We need the body of a small rotary sensor that reads a servo's output angle. Datum: the shaft's axis, z = 0 on the underside of the plastic boss it hangs from.

- The boss is 5.0 mm across, with a recess 3.45 mm wide and 0.9 deep for centring. The body is glued to its underside.
- A 1.4 mm steel shaft passes up through the body. It carries a wiper disc, 4.0 mm across and 0.6 thick, at its lower end. A clip 0.3 mm thick holds it from above, its underside at z = 0.5. A separate bush takes the side load.
- Two legs, one on each side and 3.0 mm wide, must keep the body from turning. Their inner faces stand 3.55 mm from the axis at z = 0 and 3.58 mm at z = −3.6.
- The case wall stands 4.75 mm from the axis at the end away from the motor. A circuit board lies at z = −10.
- Three wires are soldered on from below.
- 60,000 a year, in dry air with vibration.

The body has to insulate, keep its shape beside solder joints and repeat closely, so it is moulded in PBT-GF30. It comes from a sensor maker rather than our own shop.

It is a disc 7.9 mm across and 3.6 high, cut to 7.0 mm by two flats. Between the legs these leave 0.05 to 0.08 mm a side, so the body can turn only about two degrees either way before they stop it. Loose, it would misread the angle by the whole play, some four degrees, at each reversal; the glue on the boss takes the play away and holds the body up. A boss on top, 3.4 mm across and 0.45 high, centres it in the recess with 0.025 mm a side; the clip runs 0.05 mm above it.

The bore is 1.45 mm, a little wider than the shaft, since the bush does the guiding. A pocket in the underside, 4.4 mm across and 0.65 deep, takes the wiper disc. Three solder lugs, of metal though drawn as one with the body, stand 1.5 mm down in a row, 1.4 mm apart, on the side away from the motor, well above the board.

The part in build123d (millimetres):

```python
"""Potentiometer body, with its track and metal lugs drawn as one. The brief's z = 0, the underside of the boss it hangs from, is at z = 12.1 here."""

from build123d import *

WALL = 0.8
LEAD_IN = 0.2
END_PLAY = 0.05
PIN_Z = 13.8
POT_SHAFT_D = 1.4
AIR_GAP = 0.2
POT_D, POT_FLATS, POT_HEIGHT, POT_BOSS_D, POT_BOSS_HEIGHT = 7.9, 7.0, 3.6, 3.4, 0.45
BOSS_Z, POT_RECESS = PIN_Z - WALL, 0.9  # ceiling of the recess above the body; depth of that recess, which takes the body's own boss and the clip
POT_TOP = BOSS_Z - POT_RECESS
POT_Z = POT_TOP - POT_HEIGHT
LUGS, LUG_SIZE = [(-2.8, side * 1.4) for side in (0, -1, 1)], (0.3, 0.8, 1.5)  # solder lugs of the wiper and the track's ends
WIPER_D, WIPER_THICK = 4.0, 0.6
UP = (Align.CENTER, Align.CENTER, Align.MIN)
DOWN = (Align.CENTER, Align.CENTER, Align.MAX)

with BuildPart() as pot:
    with BuildSketch(Plane.XY.offset(POT_Z)):
        Circle(POT_D / 2)
        Rectangle(2 * POT_D, POT_FLATS, mode=Mode.INTERSECT)
    extrude(amount=POT_HEIGHT)
    chamfer(pot.edges().group_by(Axis.Z)[-1], LEAD_IN)
    with Locations((0, 0, POT_TOP)):
        Cylinder(POT_BOSS_D / 2, POT_BOSS_HEIGHT, align=UP)
    with Locations(*[(x, y, POT_Z) for x, y in LUGS]):
        Box(*LUG_SIZE, align=DOWN)
    with Locations((0, 0, POT_Z)):
        Cylinder((POT_SHAFT_D + END_PLAY) / 2, POT_HEIGHT + POT_BOSS_HEIGHT, align=UP, mode=Mode.SUBTRACT)
        Cylinder(WIPER_D / 2 + AIR_GAP, WIPER_THICK + END_PLAY, align=UP, mode=Mode.SUBTRACT)

result = pot.part
```
